- Closes the back of a welding positioner's frame, 40 a year. Datum: mid-width at the floor.
- Frame: 1,150 mm wide, top at z 928, base at z 132. Uprights: ±60 at the middle, 445 to 525 at each side. A rail runs at z 903. All have M6 threads.
- Cover screws: z 180 at x −485 and −25; z 903 at x 0, ±250 and ±485.
- A tilt drive, x 63 to 407 and z 310 to 640, must slide out. A hatch covers the way, screwed at x 25 and 485, z 180, 440 and 780.
- A cabinet bolts through at x −25 and −485, z 440 and 780. Its glands pass through: M20 at x −250, M16 at −335 and −393, z 400; M32 at −157, M16 at −293 and −329, z 825.
- A 30 mm welding socket sits at x 290, z 845.
- Keeps out spatter; carries no load but the welding socket and the pull of its cables.

The frame carries the cabinet through its bolts, so the cover is only a skin. I use 2 mm S235, laser-cut flat, 1,130 × 816 mm with its tongues. It stays 10 mm inside the frame's sides and, but for the tongues, above its base, and so hides small errors of the welded frame. At the foot, though, a straight edge would let spatter in: between the uprights two slits would stay open, each 385 mm wide and 10 mm high. So the lower edge has two tongues, from x 63 to 442 on either side of the middle and down to z 112, which lap the back of the base tube, flush with the uprights. They leave 3 mm beside each upright for its weld.

The opening for the drive is 385 × 600 mm, from z 200 to 800. Its sides follow the edges of the uprights, the widest way out that the frame allows, and the hatch can land on sheet backed by steel.

All screw holes are 8 mm for M6, since threads in a welded frame wander. The gland holes are 16 mm larger than the glands' threads. The glands seal in the cabinet's own wall, and their bodies only need to pass. The socket does clamp on this sheet, so its hole is 31 mm, a close fit. Corners are rounded by 10 mm for safe handling.

The model, in OpenSCAD:

```openscad
// Rear cover, drawn flat as seen from inside the frame: height above the floor (the brief's z) runs along y, the thickness along z.

$fn = 96;

WALL_IN = 525;
WALL_W = 50;
WALL_TOP = 928;
WALL_OUT = WALL_IN + WALL_W;
POST_D = 50;
CORNER_POST_W = 80;
CENTRE_POST_W = 120;
RAIL_Z = WALL_TOP - POST_D / 2;
CORNER_POST_X = WALL_IN - CORNER_POST_W / 2;
COVER_T = 2;
COVER_W = 2 * WALL_OUT - 20;
COVER_FOOT = 142;
TONGUE_LOW = 112;  // the tongues lap the base tube, clear of the uprights' welds
TONGUE_GAP = 3;
COVER_SCREW_Z = [180, 440, 780];
CENTRE_SCREW_X = 25;
HATCH_Z = [200, 800];
BOX_W = 600;
BOX_RIGHT = -5;  // clear of the hatch
BOX_X = BOX_RIGHT - BOX_W / 2;
BOX_Z = (COVER_SCREW_Z[1] + COVER_SCREW_Z[2]) / 2;
BOX_BOLTS = [for (z = [COVER_SCREW_Z[2], COVER_SCREW_Z[1]], x = [CENTRE_SCREW_X, CORNER_POST_X]) [-x - BOX_X, z - BOX_Z]];
GLAND_ROOM = 16;
BACK_GLANDS = [  // size, x, z
    [20, 55, -210],   // tilt motor
    [16, -88, -210],  // brake
    [16, -30, -210],  // earth
    [32, 148, 215],   // table motor
    [16, 12, 215],    // level switch
    [16, -24, 215],   // end switch
];
SOCKET_AT = [290, 845];
SOCKET_HOLE = 31;
REAR_RAIL_SCREW_X = [-CORNER_POST_X, -250, 0, 250, CORNER_POST_X];
REAR_SCREWS = concat(
    [for (x = [CORNER_POST_X, CENTRE_SCREW_X]) [-x, COVER_SCREW_Z[0]]],
    [for (x = REAR_RAIL_SCREW_X) [x, RAIL_Z]]
);
HATCH_SCREWS = [for (x = [CORNER_POST_X, CENTRE_SCREW_X], z = COVER_SCREW_Z) [x, z]];

// Rounded rectangle with its low corner at the origin
module rounded_rect(w, h, r) {
    translate([r, r])
        offset(r = r)
            square([w - 2 * r, h - 2 * r]);
}

module sheet() {
    translate([-COVER_W / 2, COVER_FOOT])
        rounded_rect(COVER_W, WALL_TOP - COVER_FOOT, 10);

    // tongues; their upper halves lie in the sheet
    for (s = [0, 1])
        mirror([s, 0])
            translate([CENTRE_POST_W / 2 + TONGUE_GAP, TONGUE_LOW])
                rounded_rect(WALL_IN - CORNER_POST_W - CENTRE_POST_W / 2 - 2 * TONGUE_GAP,
                             2 * (COVER_FOOT - TONGUE_LOW), 10);
}

module openings() {
    // hatch
    translate([CENTRE_POST_W / 2, HATCH_Z[0]])
        rounded_rect(WALL_IN - CORNER_POST_W - CENTRE_POST_W / 2, HATCH_Z[1] - HATCH_Z[0], 5);

    // screws
    for (p = concat(REAR_SCREWS, HATCH_SCREWS))
        translate(p)
            circle(r = 4);

    // box bolts and glands
    translate([BOX_X, BOX_Z]) {
        for (p = BOX_BOLTS)
            translate(p)
                circle(r = 4);
        for (g = BACK_GLANDS)
            translate([g[1], g[2]])
                circle(d = g[0] + GLAND_ROOM);
    }

    // socket
    translate(SOCKET_AT)
        circle(d = SOCKET_HOLE);
}

linear_extrude(height = COVER_T)
    difference() {
        sheet();
        openings();
    }
```
